- Covers the electronics of a small quadcopter and gives the user a power button. It is the face of the product.
- Datum (mm): centre line, z from the ground, nose toward −y.
- It closes a shell whose rim lies at z 37: 47.3 wide, from y −73.3 to 64.3, wall 1.15.
- Screws of 1.7 mm come up through a deck (top at z 31.2) at (±14.6, −47.5) and (±17.4, 44). Their tips reach z 37.
- A tactile switch stands at (0, −33.5), top at z 38.8. It needs 2.6 N and moves 0.25. It must spring back freely.
- A light board stands upright at y −67, top edge at z 37.2, and must not rise.
- A lens fills a gap 30.5 wide in the shell's front wall. It reaches back to y −70.9, its top is at z 36.95, and it must not rise either.
- Plugs on the board reach z 39.8, out to x ±17.
- Light handling; dry use.
- Yearly need: 200,000.

A separate button would be another piece to make and fit, so I cut a tongue into the ABS skin. A slit 1.0 mm wide frees a disc 6.8 mm across on a neck 3.0 mm wide and 0.7 mm thick. Over 7.5 mm the neck's stiffness is 2,200 × 3.0 × 0.7³ / (4 × 7.5³) = 1.3 N/mm, too soft to hold the switch down. A stem ends 0.1 mm above the switch.

The rest is a moulded dome with a 0.95 mm skin. It peaks at z = 49.6 mm, well clear of the plugs, and a band leaning at 38° leads down to the rim. A lip 1.2 mm deep locates it with 0.1 mm of play. Four bosses reach down to the deck, which gives the screws almost 6 mm of thread. Two ribs end 0.05 mm above the light board and keep it down. The front rim, at z 37, lies 0.05 mm above the lens and does the same there; the lip leaves out the nose, where the lens stands. The power sign is sunk by 0.15 mm, so it needs no printing.

CAD program (FreeCAD, mm):

```python
"""Canopy."""

import FreeCAD as App
import Part
from FreeCAD import Vector
from math import cos, radians, sin, sqrt, tan

WALL, THIN, SKIN, DRAFT = 1.15, 1.0, 0.95, 1  # walls of the fuselage, of arms and deck, and of canopy and battery
BOARD_T = 0.8
SEAM_Z = 24
RIM_Z = 37
DECK_Z = 30.2  # underside of the deck
DECK_TOP = DECK_Z + THIN
NOSE_Y = -73.5
NOSE_HALF = 16.9
FLANK, SHOULDER_Y, WAIST_Y = 23.9, -50, 26
TAIL_Y, TAIL_HALF, TAIL_R = 64.5, 20.6, 15
RIM_INSET = (RIM_Z - SEAM_Z) * tan(radians(DRAFT))
BEVEL = 38  # lean of the band round the canopy
CROWN = [(-76, 37.95, 37.85), (-61, 41.8, 39.1), (-46, 45.6, 41.2), (-28, 48.2, 42.0), (-8, 49.3, 42.1), (12, 49.6, 42.1),
         (30, 49.2, 42.1), (44, 47.7, 41.9), (56, 45.2, 40.8), (67, 41.4, 38.4)]  # y, height in the middle, height at CROWN_HALF
CROWN_HALF = 20
BUTTON_Y, BUTTON_R, BUTTON_NECK, BUTTON_ROOT = -33.5, 3.4, 1.5, -26
SYMBOL_R, SYMBOL_LINE, SYMBOL_DEPTH = 2, 0.6, 0.15  # the power sign sunk in the button
NECK_T, BUTTON_GAP = 0.7, 0.1  # the button's neck, 1.3 N/mm: too soft to hold the switch down
SLIT = 1.0  # round the button, as wide as the mould's blade needs
CASE_SCREWS = [(14.6, -47.5), (-14.6, -47.5), (17.4, 44), (-17.4, 44)]
FLIGHT_Z = 34.2
FLIGHT_TOP = FLIGHT_Z + BOARD_T
SWITCH_H = 3.8
NOSE_BOARD_Y = -66.5
NOSE_BOARD = (26, 6)
LARGE = 1.7


def directions(corners, i):
    """Unit vectors along the edges into and out of a corner, and the step to a point 1 inside both edges."""
    before, here, after = corners[i - 1][0], corners[i][0], corners[(i + 1) % len(corners)][0]
    u, v = (here - before).normalize(), (after - here).normalize()
    normals = Vector(-u.y - v.y, u.x + v.x, 0)
    return u, v, normals * (1 / (1 + u.dot(v)))


def inward(corners, distance):
    """A convex outline of (point, radius) corners, counterclockwise, moved inward."""
    return [(p + directions(corners, i)[2] * distance, r - distance if r else 0) for i, (p, r) in enumerate(corners)]


def outline(corners, z):
    """The wire through the corners, rounded by their radii."""
    up = Vector(0, 0, z)
    arcs = []
    for i, (p, r) in enumerate(corners):
        if r:
            u, v, step = directions(corners, i)
            length = r * sqrt((1 - u.dot(v)) / (1 + u.dot(v)))
            middle = p + step * (r - r / step.Length)
            arcs.append((p - u * length + up, middle + up, p + v * length + up))
        else:
            arcs.append((p + up, None, p + up))
    edges = []
    for i, (start, middle, end) in enumerate(arcs):
        if middle is not None:
            edges.append(Part.Arc(start, middle, end).toShape())
        edges.append(Part.LineSegment(end, arcs[(i + 1) % len(arcs)][0]).toShape())
    return Part.Wire(edges)


def drafted(corners, z0, z1, draft=DRAFT):
    """An outline drawn from z0 to z1, up or down, narrowing by the draft as it goes."""
    narrow = inward(corners, abs(z1 - z0) * tan(radians(draft)))
    return Part.makeLoft([outline(corners, z0), outline(narrow, z1)], True, True)


def post(x, y, r, z0, z1, draft=DRAFT):
    """A round boss or core pin of radius r at z0, narrowing toward z1."""
    length = abs(z1 - z0)
    return Part.makeCone(r, r - length * tan(radians(draft)), length, Vector(x, y, z0), Vector(0, 0, 1 if z1 > z0 else -1))


def rect(x0, x1, y0, y1):
    return [(Vector(x, y, 0), 0) for x, y in ((x0, y0), (x1, y0), (x1, y1), (x0, y1))]


def polar(r, angle):
    return Vector(r * cos(radians(angle)), r * sin(radians(angle)), 0)


def sector(r0, r1, a0, a1):
    """Part of a ring, between two radii and two angles."""
    middle = (a0 + a1) / 2
    return Part.Face(Part.Wire([
        Part.Arc(polar(r1, a0), polar(r1, middle), polar(r1, a1)).toShape(),
        Part.LineSegment(polar(r1, a1), polar(r0, a1)).toShape(),
        Part.Arc(polar(r0, a1), polar(r0, middle), polar(r0, a0)).toShape(),
        Part.LineSegment(polar(r0, a0), polar(r1, a0)).toShape(),
    ]))


def plan(inset=0.0, nose_y=NOSE_Y, nose_r=0.0):
    """The fuselage from above, at the seam."""
    flare = (FLANK - NOSE_HALF) / (SHOULDER_Y - NOSE_Y)
    half = [(NOSE_HALF + flare * (nose_y - NOSE_Y), nose_y, 0), (FLANK, SHOULDER_Y, 45), (FLANK, WAIST_Y, 150),
            (TAIL_HALF, TAIL_Y, TAIL_R)]
    corners = [(Vector(x, y, 0), r) for x, y, r in half + [(-x, y, r) for x, y, r in half[::-1]]]
    corners = inward(corners, inset)
    for i in (0, -1):
        corners[i] = (corners[i][0], nose_r)
    return corners


def canopy_form(inset=0.0):
    """The crown, lofted through arcs, inside the bevelled band."""
    sections = []
    for y, top, edge in CROWN:
        radius = (CROWN_HALF ** 2 + (top - edge) ** 2) / (2 * (top - edge))
        side = top - radius + sqrt((radius - inset) ** 2 - 26 ** 2)
        right, left = Vector(26, y, side), Vector(-26, y, side)
        low_left, low_right = Vector(-26, y, 25), Vector(26, y, 25)
        sections.append(Part.Wire([
            Part.Arc(right, Vector(0, y, top - inset), left).toShape(),
            Part.LineSegment(left, low_left).toShape(),
            Part.LineSegment(low_left, low_right).toShape(),
            Part.LineSegment(low_right, right).toShape(),
        ]))
    crown = Part.makeLoft(sections, True, False, False, 8)
    band = drafted(plan(RIM_INSET + inset / cos(radians(BEVEL)) - 3.6 * tan(radians(BEVEL))), RIM_Z - 3, 51, BEVEL)
    return crown.common(band)


def button_slit():
    outer, inner = BUTTON_NECK + SLIT, BUTTON_NECK
    outer_r, inner_r = BUTTON_R + SLIT, BUTTON_R
    outer_y = BUTTON_Y + sqrt(outer_r ** 2 - outer ** 2)
    inner_y = BUTTON_Y + sqrt(inner_r ** 2 - inner ** 2)
    return Part.Face(Part.Wire([
        Part.LineSegment(Vector(outer, BUTTON_ROOT, 0), Vector(outer, outer_y, 0)).toShape(),
        Part.Arc(Vector(outer, outer_y, 0), Vector(0, BUTTON_Y - outer_r, 0), Vector(-outer, outer_y, 0)).toShape(),
        Part.LineSegment(Vector(-outer, outer_y, 0), Vector(-outer, BUTTON_ROOT, 0)).toShape(),
        Part.LineSegment(Vector(-outer, BUTTON_ROOT, 0), Vector(-inner, BUTTON_ROOT, 0)).toShape(),
        Part.LineSegment(Vector(-inner, BUTTON_ROOT, 0), Vector(-inner, inner_y, 0)).toShape(),
        Part.Arc(Vector(-inner, inner_y, 0), Vector(0, BUTTON_Y - inner_r, 0), Vector(inner, inner_y, 0)).toShape(),
        Part.LineSegment(Vector(inner, inner_y, 0), Vector(inner, BUTTON_ROOT, 0)).toShape(),
        Part.LineSegment(Vector(inner, BUTTON_ROOT, 0), Vector(outer, BUTTON_ROOT, 0)).toShape(),
    ]))


def power_sign():
    """A ring, open toward the tail, and a bar in its opening."""
    ring = sector(SYMBOL_R - SYMBOL_LINE, SYMBOL_R, 125, 415)
    bar = Part.Face(outline(rect(-SYMBOL_LINE / 2, SYMBOL_LINE / 2, 0, SYMBOL_R + 0.4), 0))
    return Part.makeCompound([ring, bar])


lip_z, lip_out, lip_in = RIM_Z - 1.2, RIM_INSET + WALL + 0.1, RIM_INSET + WALL + 1.1

# bosses, button stem and the two ribs over the nose board
inner = [post(x, y, 2.0, 47, DECK_TOP, 0.6) for x, y in CASE_SCREWS]
inner.append(post(0, BUTTON_Y, 1.1, 49, FLIGHT_TOP + SWITCH_H + BUTTON_GAP))
for x in (-6, 6):
    inner.append(drafted(rect(x - 0.65, x + 0.65, NOSE_BOARD_Y - 2, NOSE_BOARD_Y + 1.5), 43, DECK_TOP + NOSE_BOARD[1] + 0.05))
block = Part.makeBox(42, TAIL_Y - NOSE_Y, RIM_Z - DECK_TOP, Vector(-21, NOSE_Y, DECK_TOP))
inner = Part.makeCompound(inner).common(canopy_form(WALL / 2).fuse(block))

room = drafted(plan(lip_in), lip_z - 0.5, 51).common(canopy_form(SKIN))

under_neck = drafted(rect(-BUTTON_NECK - SLIT / 2, BUTTON_NECK + SLIT / 2, BUTTON_Y + BUTTON_R - 0.6, BUTTON_ROOT), 44, 51)
under_neck = under_neck.common(canopy_form(NECK_T))

sign = power_sign().translated(Vector(0, BUTTON_Y, 44)).extrude(Vector(0, 0, 7))
sign = sign.cut(canopy_form(SYMBOL_DEPTH))

canopy = drafted(plan(RIM_INSET, nose_r=1.3), RIM_Z, 51).common(canopy_form())
canopy = canopy.fuse(drafted(plan(lip_out, nose_y=-69), RIM_Z, lip_z))  # locating lip
for space in (room, under_neck, sign):
    canopy = canopy.cut(space)
canopy = canopy.fuse(inner)
for x, y in CASE_SCREWS:
    canopy = canopy.cut(post(x, y, 0.42 * LARGE, DECK_TOP, 41.2, 0.6))
canopy = canopy.cut(button_slit().translated(Vector(0, 0, 44)).extrude(Vector(0, 0, 7)))

result = canopy.removeSplitter()
Part.show(result)
```
